A 35 cm toy robot needs a metallic-coloured panel that breaks up its plain white ABS waist and stays on under a child's 90 N pull; we build 100,000 a year, one panel each. Heights count from the belt's top edge and depths from the torso's side seam: the waist is 30.3 mm half-wide and 25 mm deep at −18.5 mm, 30.5 and 25.2 at 0.5, 32.5 and 29 at 10.5, 37.3 and 34 at 21.5, rounded in plan from full depth in the middle to about 40% of it at the sides, with end tangents that meet at 70% of the half-width, with two 3 mm holes through its 2.2 mm wall at 12 mm either side of the middle, 8.5 mm up. The belt's edge dips to −7.2 mm between x ±13, with the corners there rounded to 16 mm, and is level again from ±21.5; above, a sensor boss starts at 19 mm between x ±17, and raised ribs run from (±21.5, 23.5) to (±28.5, 17).

The panel has to follow a rounded, flaring waist and never come off. I mould it in ABS, which solvent-welds to the ABS shell, and spray it before fitting, with the pegs masked so that the glue meets bare plastic.

Its underside copies the waist with a 0.1 mm gap, so small errors in either surface don't make it rock. The plate is 1.3 mm thick; the upper of its two lobes stands 0.8 mm further out, which gives a crisp step without a second colour. The lower edge follows the belt's dip at a small, even gap, and the top is notched round the sensor boss.

Two 2.9 mm pegs with tapered tips go through the holes. Glued over the 2.2 mm wall they offer about 2 × π × 2.9 × 2.2 = 40 mm², so 90 N is 2.2 MPa in the joint and 7 MPa in the pegs.

The model, in build123d:

```python
"""Belly plate. Y is the height above the floor, with the belt's top edge at 162.5; Z points forward from the side seam."""

import math
from bisect import bisect
from functools import cache
from itertools import accumulate
from build123d import *

def both(points):
    """Corners on the +x side, followed by their mirror images."""
    return [*points, *((-p[0], *p[1:]) for p in reversed(points) if p[0])]


DRAFT, FINE_DRAFT, LEAN = 1, 0.6, 2  # degrees on ends, on bosses and ribs, and on the flanks of shells
TALL = 50  # higher than any shell
TRIM_GAP = 0.1  # under a trim plate
PEG_D = 2.9
PEG_L = 4.5
TRUNK_FORM = [(-1, 0), (-1, 0.36, 0.1), (-0.7, 1, (0.9, 0.5)), (0.7, 1, (0.5, 0.9)), (1, 0.36, 0.1), (1, 0)]
BELT_TOP = 162.5
TORSO_ROWS = [(144, 30.3, 25, 25), (163, 30.5, 25.2, 25.2), (173, 32.5, 29, 26), (184, 37.3, 34, 27), (194, 44, 38, 28.5), (203, 50.6, 40, 29.5), (216, 52.5, 40.5, 30), (230, 53, 39.5, 30), (241, 52.6, 36, 29), (248, 46.5, 31.5, 27.5), (253, 37.5, 27.5, 26), (256, 29, 24.8, 24.8)]
BELLY = both([(12.6, 155.8, 16), (21.2, BELT_TOP + 0.5), (29.6, BELT_TOP + 0.5), (29, 173, 12), (25, 180.5, 10), (20, 185), (18.2, 181.2, 1.5)])
BELLY_BAND = both([(11, 172, 24), (21.8, 163), (33, 160), (33, 190)])  # the upper of its two lobes
BELLY_T, BELLY_STEP, BELLY_PEGS = 1.3, 0.8, [(12, 171), (-12, 171)]


def tan(degrees):
    return math.tan(math.radians(degrees))


def outline(points, grow=0):
    """A face through corners (x, y) or (x, y, radius), with all sides moved outward by grow."""
    if sum(a[0] * b[1] - b[0] * a[1] for a, b in zip(points, [*points[1:], points[0]])) < 0:
        points = points[::-1]
    corners, edges = [], []
    for before, here, after in zip([points[-1], *points], points, [*points[1:], points[0]]):
        a, b = (Vector(here[:2]) - Vector(before[:2])).normalized(), (Vector(after[:2]) - Vector(here[:2])).normalized()
        turn = math.atan2(a.cross(b).Z, a.dot(b))
        out = Vector(a.Y + b.Y, -a.X - b.X).normalized()
        tip = Vector(here[:2]) + out * (grow / math.cos(turn / 2))
        radius = max(here[2] + grow * math.copysign(1, turn), 0.6) if here[2:] and here[2] else 0
        reach = radius * abs(math.tan(turn / 2))
        corners.append((tip - a * reach, tip - out * math.copysign(radius / math.cos(turn / 2) - radius, turn), tip + b * reach, radius))
    for (start, middle, end, radius), following in zip(corners, [*corners[1:], corners[0]]):
        if radius:
            edges.append(Edge.make_three_point_arc(start, middle, end))
        edges.append(Edge.make_line(end, following[0]))
    return Face(Wire(edges))


def block(points, z0, z1, draft=FINE_DRAFT, grow=0):
    """An outline, true to size at z0, raised to z1. It narrows on the way, or widens if draft is negative."""
    high = abs(z1 - z0)
    face = outline(points, grow + max(-high * tan(draft), 0))
    solid = Solid.extrude_taper(face, (0, 0, high), abs(draft)) if draft else Solid.extrude(face, (0, 0, high))
    base = z1 if draft < 0 else z0
    return (solid.mirror(Plane.XY) if base > min(z0, z1) else solid).translate((0, 0, base))


def pin(at, d, z0, z1, draft=0):
    """A round pin of diameter d at z0, up or down to z1; draft as for a block."""
    plane = Plane((at[0], at[1], z0), x_dir=(1, 0, 0), z_dir=(0, 0, math.copysign(1, z1 - z0)))
    high = abs(z1 - z0)
    return Solid.make_cone(d / 2, d / 2 - high * tan(draft), high, plane) if draft else Solid.make_cylinder(d / 2, high, plane)


def section(form, row, tilt, lean, skirt):
    """One cross-section of a half shell. form: corners (across -1 to 1, height 0 to 1, share of its sides that is rounded)."""
    y, x0, x1, high, rake = row[:5]
    spots = []
    for across, up, *_ in form:
        x = (x0 + x1) / 2 + across * ((x1 - x0) / 2 - up * high * tan(lean))
        spots.append(Vector(x, y + rake * x + tilt * up * high, up * high))
    below = [a + (a - b) * (skirt / b.Z) for a, b in ((spots[0], spots[1]), (spots[-1], spots[-2]))]
    edges, last = [], below[0]
    for before, here, after, corner in zip(spots, spots[1:], spots[2:], form[1:]):
        share = corner[2] if corner[2:] else 0
        back, on = share if isinstance(share, tuple) else (share, share)
        start, end = here + (before - here) * back, here + (after - here) * on
        if (start - last).length > 1e-6:
            edges.append(Edge.make_line(last, start))
        if share:
            edges.append(Edge.make_bezier(start, here, end))
        last = end
    return Wire([*edges, Edge.make_line(last, below[1]), Edge.make_line(below[1], below[0])])


def along(rows):
    """Distance travelled from the first row to each."""
    return [0, *accumulate(math.hypot(b[0] - a[0], max(abs(q - p) for p, q in zip(a[1:4], b[1:4]))) for a, b in zip(rows, rows[1:]))]


def faired(rows, count):
    """Rows at even steps, on curves that pass through the given ones without overshooting them."""
    run = along(rows)
    rates = [[(q - p) / (t - s) for p, q in zip(a, b)] for a, b, s, t in zip(rows, rows[1:], run, run[1:])]
    slopes = [rates[0], *([2 * p * q / (p + q) if p * q > 0 else 0 for p, q in zip(a, b)] for a, b in zip(rates, rates[1:])), rates[-1]]
    out = []
    for i in range(count):
        s = run[-1] * i / (count - 1)
        k = min(bisect(run, s), len(rows) - 1) - 1
        h = run[k + 1] - run[k]
        t = (s - run[k]) / h
        out.append([(1 + 2 * t) * (1 - t) ** 2 * a + t * (1 - t) ** 2 * h * p + t * t * (3 - 2 * t) * b + t * t * (t - 1) * h * q
                    for a, b, p, q in zip(rows[k], rows[k + 1], slopes[k], slopes[k + 1])])
    return out


def sunk(rows, inset, ruled):
    """The rows of the surface that lies inset under the given one, both ends included."""
    out = []
    for k, row in enumerate(rows):
        a, b = rows[max(k - 1, 0)], rows[min(k + 1, len(rows) - 1)]
        slopes = [way * (b[i] - a[i]) / (b[0] - a[0]) for i, way in ((1, -1), (2, 1), (3, 1))]
        mean = 0 if ruled else sum(slopes) / 3
        shift = inset * mean / math.hypot(1, mean)
        moves = [s * shift - inset * math.hypot(1, s) for s in slopes]
        out.append([row[0] + shift, row[1] - moves[0], row[2] + moves[1], row[3] + moves[2], *row[4:]])

    def at(y):
        k = min(max(bisect([r[0] for r in out], y), 1), len(out) - 1)
        t = min(max((y - out[k - 1][0]) / (out[k][0] - out[k - 1][0]), 0), 1)
        return [y, *(p + t * (q - p) for p, q in zip(out[k - 1][1:], out[k][1:]))]

    low, high = rows[0][0] + inset, rows[-1][0] - inset
    return [at(low), *(r for r in (out[1:-1] if ruled else out) if low + 0.4 < r[0] < high - 0.4), at(high)]


def shell(form, rows, inset=0, ruled=False, lean=LEAN, count=14):
    """Half a body, lofted along Y through rows (y, x0, x1, height, rake of the section, sizes for the form). It reaches a little below the parting."""
    rows = [[*row, 0] if len(row) < 5 else list(row) for row in rows]
    if inset:
        rows = sunk(rows if ruled else faired(rows, 2 * count), inset, ruled)
    if not ruled:
        rows = faired(rows, count)
    tilts = [tan(DRAFT) * (1 - 2 * k / (len(rows) - 1)) for k in range(len(rows))]
    return Solid.make_loft([section(form(*row[5:]) if callable(form) else form, row, tilt, lean, 1.5 + inset / 4) for row, tilt in zip(rows, tilts)], ruled)


def level(body, at):
    """Height of a body's upper face over a point of the parting."""
    return max(point.Z for point, _ in body.find_intersection_points(Axis((at[0], at[1], 0), (0, 0, 1))))


def pegs(points, skin):
    """Pegs that are solvent-glued into the holes of a skin, with a lead-in."""
    tips = [(at, round(level(skin, at)) - PEG_L) for at in points]
    return [pin(at, PEG_D, tip + 0.5, TALL).fuse(pin(at, PEG_D, tip + 0.5, tip, 30)) for at, tip in tips]


def panel(body, points, z0=4, draft=3, grow=0):
    """The part of a body within an outline."""
    with BuildPart() as part:
        add(body)
        add(block(points, z0, TALL, draft, grow), mode=Mode.INTERSECT)
    return part.part


def trunk_rows(rows, half):
    return [(y, -wide, wide, front if half == "front" else back) for y, wide, front, back in rows]


@cache
def torso_skin(half, inset=0):
    return shell(TRUNK_FORM, trunk_rows(TORSO_ROWS, half), inset, count=22)


def belly_edge():
    return block(BELLY, 6, 42, DRAFT, 0.2)


with BuildPart() as under:
    add(torso_skin("front", -TRIM_GAP))
    add(pegs(BELLY_PEGS, torso_skin("front")), mode=Mode.SUBTRACT)
with BuildPart() as plate:
    add(torso_skin("front", -TRIM_GAP - BELLY_T))
    add(panel(torso_skin("front", -TRIM_GAP - BELLY_T - BELLY_STEP), BELLY_BAND, 4, 1.5))
    add(belly_edge(), mode=Mode.INTERSECT)
    add(under.part, mode=Mode.SUBTRACT)

result = plate.part
```
